- Job: carry the front ends of two channels that support a column on a sheet-steel desk, and pass their load to the desk's sides.
- The desk's top is 2 mm steel, welded to the desk's sides; the part lies under it. Measure x from the desk's left side and y from its front.
- The walls' inside faces are at x 1.5 and 808.5.
- The two channels are 60 mm wide and 52 mm deep. They butt against the part's rear face at y 342, centred on x 175 and 322.
- Another stiffener ends at y 260 and the drawer's slides at y 265, and the mouse's lead comes down at y 272. From there to y 342 nothing else stands within 80 mm below the top.
- Load: 650 N down, shared by the two channels, when someone pushes the column's head forward.
- 200 a year, in a dry workshop.

A beam 805 mm long with a few hundred newtons on it needs depth more than thickness. I fold 2 mm DC01 into a channel 60 mm wide and 52 mm deep, open downward. The depth equals that of the two channels that meet it, so they can be welded over their full height.

With 325 N at each joint, the largest bending moment is about 96 N m, at x 322. The channel alone has a section modulus of 2,660 mm³, so the stress is 36 MPa, without counting the desk's top.

The ends stop 1 mm short of the walls, so the joist drops in without fitting. It is welded to the desk's top right out to its ends, and the top carries the load over the gap: 451 N at the left end, 1.75 mm from the middle of the wall, bend a 60 mm strip of the top to 20 MPa. It has no holes. Laser cutting and two bends make it, and it is powder coated with the welded cabinet.

The model, in CadQuery:

```python
"""Cross joist. x runs from the desk's left side, y from the joist's middle, which lies 312 behind the desk's front, and z up from the underside of the desk's top."""

import cadquery as cq

DESK_W = 810
SHEET, DECK = 1.5, 2
JOIST_W = 60
JOIST_H = 52


def prism(width, height, radius, start, end):
    """A bar along x, from start to end, standing on the joist's lower edge, with its upper edges rounded."""
    return (
        cq.Workplane("XY", origin=(start, 0, -JOIST_H))
        .box(end - start, width, height, centered=(False, True, False))
        .edges("|X and >Z")
        .fillet(radius)
    )


start, end = SHEET + 1, DESK_W - SHEET - 1

# the inside radius of the bends is the sheet's thickness
channel = prism(JOIST_W, JOIST_H, 2 * DECK, start, end).cut(
    prism(JOIST_W - 2 * DECK, JOIST_H - DECK, DECK, start, end)
)

result = channel
```
